- Keeps the outer rings of two ball bearings (20 × 42 × 12) apart in the wheel bearing of a small vehicle.
- Housing bore 42 mm. Bearings and spacer together fill a seat 38 deep.
- A sleeve 26 mm outside turns with the shaft in the middle and must not be touched; nor may the bearings' seals and inner rings.
- Axial load about 100 N, from the tyre's side grip. The spacer stands still.
- Slides in by hand during assembly.
- Two per vehicle, 400 a year.

Two 12 mm bearings in a 38 mm seat leave 14, so that is the length. It is the one size that matters: the ring is parted from 6061 tube, then faced, so that its ends are parallel.

The outside is 41.8, which leaves 0.1 all round in the bore, and the ring drops in without a press. The bore is 37. The ends then touch only the outer rings, and 5.5 remains to the turning sleeve.

The wall is 2.4, and between the broken edges its ends keep 198 mm². Under 100 N that is 0.5 MPa, so aluminium is ample. Edges are broken by 0.4, so that the ring slides in without scraping the bore.

The part in CadQuery (millimetres):

```python
"""Bearing spacer."""

import cadquery as cq

BEARING_D = 42
SPACER = 14
SHOULDER_D = 37


def sleeve(bore, d, span, edge=0.5):
    """The profile of a plain ring with broken edges."""
    (a, b), r, s = span, bore / 2, d / 2
    outside = [(s - edge, a), (s, a + edge), (s, b - edge), (s - edge, b)]
    return [(r + edge, a), *outside, (r + edge, b), (r, b - edge), (r, a + edge)]


BEARING_SPACER_PROFILE = sleeve(SHOULDER_D, BEARING_D - 0.2, (0, SPACER), 0.4)

result = (
    cq.Workplane("XZ")
    .polyline(BEARING_SPACER_PROFILE)
    .close()
    .revolve(360, (0, 0, 0), (0, 1, 0))
)
```
